Inside a six-armed drone, one flat piece joins the roots of all the arms, carries the edge of the battery deck and holds the two battery sockets.

Measured from the body's centre, x right, y rear:
- Six brace feet, 100 mm wide, join it from beneath, from radius 106 outwards, at 0°, 60° and so on. At radius 113 a tab 6 mm long radially and 1.2 mm thick rises 1.3 mm above each foot and mustn't touch the deck.
- The deck, 244 mm across, is screwed on from above with six M3 at radius 113, at 30°, 90° and so on. Nobody can reach underneath.
- Battery sockets at (±88, −22) have bodies of 11 × 22 mm, long side along y, and M3 lugs 31 mm apart. They stay behind when the deck lifts out.
- It goes in through a 248 mm opening, and avionics below need the middle open.

A 10 N side push on a motor at radius 500 reaches it through a brace. 150 a year.

Six braces pull on this piece in its own plane, so a flat closed ring is the stiffest simple shape. It is laser-cut from 5052 and anodised for the bonds.

The band runs from radius 104 to 122. It covers the brace feet and, at 244 mm across, passes the 248 mm opening with 2 mm a side. A thickness of 1.5 mm keeps the 1.3 mm tabs below the deck. Six slots of 8 × 1.5 mm take those tabs and locate the ring while the adhesive cures.

Clinch nuts in 4.2 mm holes let the deck screws go in from above. They fall midway between the arms, clear of the feet.

Two ears, 42 mm wide, reach inwards to x = ±78 to hold the battery sockets. On the deck, the sockets would drag their heavy leads along each time it came out. Each ear has a window 0.6 mm larger than the socket's body and two 3.4 mm screw holes.

CAD program (OpenSCAD, mm):

```openscad
// Support ring. Two ears carry the battery sockets, so that the deck lifts out with no lead on it.

$fn = 96;

M3_CLEAR = 3.4;
BOND = 0.15;
ARM_ANGLES = [for (k = [0:5]) 240 - 60 * k];
FRAME_T = 1.2;
RING_T = 1.5;
RING_R = 113;
RING_W = 18;
RING_FN = 360;
TAB_L = 6;
XT90 = [11, 22, 20];
XT90_LUGS = 31;
XT90_AT = [for (x = [-88, 88]) [x, -22]];

function polar(r, angle) = [r * cos(angle), r * sin(angle)];

DECK_HOLES = [for (a = ARM_ANGLES) polar(RING_R, a + 30)];
XT90_SCREWS = [for (p = XT90_AT, s = [-1, 1]) p + [0, s * XT90_LUGS / 2]];

module rounded_rectangle(w, h, r) {
    offset(r = r)
        square([w - 2 * r, h - 2 * r], center = true);
}

module slot(length, width) {
    hull()
        for (s = [-1, 1])
            translate([s * (length - width) / 2, 0])
                circle(d = width);
}

module outline() {
    // 3 mm fillets where the ears meet the inside of the ring
    offset(r = -3) offset(delta = 3) {
        difference() {
            circle(RING_R + RING_W / 2, $fn = RING_FN);
            circle(RING_R - RING_W / 2, $fn = RING_FN);
        }
        for (p = XT90_AT)
            translate(p + [6 * sign(p[0]), 0])
                rounded_rectangle(32, XT90_LUGS + 11, 5);
    }
}

module ring() {
    linear_extrude(height = RING_T)
        difference() {
            outline();
            for (k = [0:5])
                rotate(60 * k)
                    translate([RING_R, 0])
                        slot(TAB_L + 2, FRAME_T + 2 * BOND);
            for (p = DECK_HOLES)
                translate(p)
                    circle(d = 4.2);
            for (p = XT90_AT)
                translate(p)
                    rounded_rectangle(XT90[0] + 0.6, XT90[1] + 0.6, 1.5);
            for (p = XT90_SCREWS)
                translate(p)
                    circle(d = M3_CLEAR);
        }
}

ring();
```
